Design the corner block that joins a camera plate to the upright sheets it tilts between. Datum: the tilt screw's axis, which runs sideways. The plate is 3 mm thick, lies 5 mm above the axis, and is held by M3 x 10 screws 7 and 18 mm along from it, 5 mm in from the upright's face. The tilt screw is M4 x 12 and comes through a 0.8 mm washer and the 4 mm upright; it must clamp the block hard against that face with about 1.9 kN. A deck lies 7 mm below the axis, and the rear blocks swing through 90 degrees above it. Square nuts stand 0.75 mm out of the upright, 10 to 18 mm along and 1.6 to 4 mm below the axis. Each corner carries up to 50 N. 240 a year.

Three threads in two directions, one of them under 1.9 kN, call for metal. I mill the block from 6061-T6 bar and tap all three threads right through, so chips fall out and depth needs no care.

The head is 10 mm wide, which centres the M3 holes 5 mm from the clamped face. The M4 screw has 7.2 mm of thread in it. The M3 screws get 7 mm of the 9 mm height.

Past the head, the block narrows to 8 mm. That leaves 1 mm beside the upright, and the nuts that stand out 0.75 mm pass. Both sides are narrowed, so one block fits left and right.

The head reaches 5 mm behind the axis and 4 mm below it. With the lower edges chamfered by 0.5 mm, its corner swings on a radius of about 6.1 mm and clears the deck by 0.9 mm. The block is 28 mm long, enough for the second screw.

CAD program (build123d, mm):

```python
"""Tilt block. The M4 cross thread lies on x and draws a side of the head onto the upright; two M3 threads take the camera plate."""

from build123d import *

LEAD_IN = 0.5
BLOCK_W, BLOCK_ENDS, BLOCK_UP, BLOCK_DOWN, BLOCK_HOLES, BLOCK_R = 10, (-5, 23), 5, 4, (7, 18), 1
BLOCK_TAIL, BLOCK_TAPER = 8, (4.5, 9)  # the narrower tail passes the square nuts


def outline(*corners):
    """A polygon from (x, y) or (x, y, corner radius)."""
    with BuildSketch() as shape:
        Polygon(*[c[:2] for c in corners], align=None)
        for x, y, radius in (c for c in corners if len(c) == 3):
            fillet(shape.vertices().sort_by_distance((x, y, 0))[0], radius)
    face = shape.sketch.face()
    return Sketch([face if face.normal_at().Z > 0 else -face])


def both_sides(points):
    """Points of the left half, followed by their twins on the right."""
    return [*points, *[(-p[0], *p[1:]) for p in reversed(points)]]


def block_outline():
    (near, far), head, tail = BLOCK_ENDS, BLOCK_W / 2, BLOCK_TAIL / 2
    return outline(*both_sides([(head, near, BLOCK_R), (head, BLOCK_TAPER[0], BLOCK_R), (tail, BLOCK_TAPER[1], 6), (tail, far, BLOCK_R)]))


with BuildPart() as block:
    with BuildSketch(Plane.XY.offset(-BLOCK_DOWN)):
        add(block_outline())
        with Locations([(0, y) for y in BLOCK_HOLES]):
            Circle(1.5, mode=Mode.SUBTRACT)
    extrude(amount=BLOCK_DOWN + BLOCK_UP)
    chamfer(block.faces().sort_by(Axis.Z)[0].outer_wire().edges(), LEAD_IN)
    Cylinder(2, BLOCK_W, rotation=(0, 90, 0), mode=Mode.SUBTRACT)

result = block.part
```
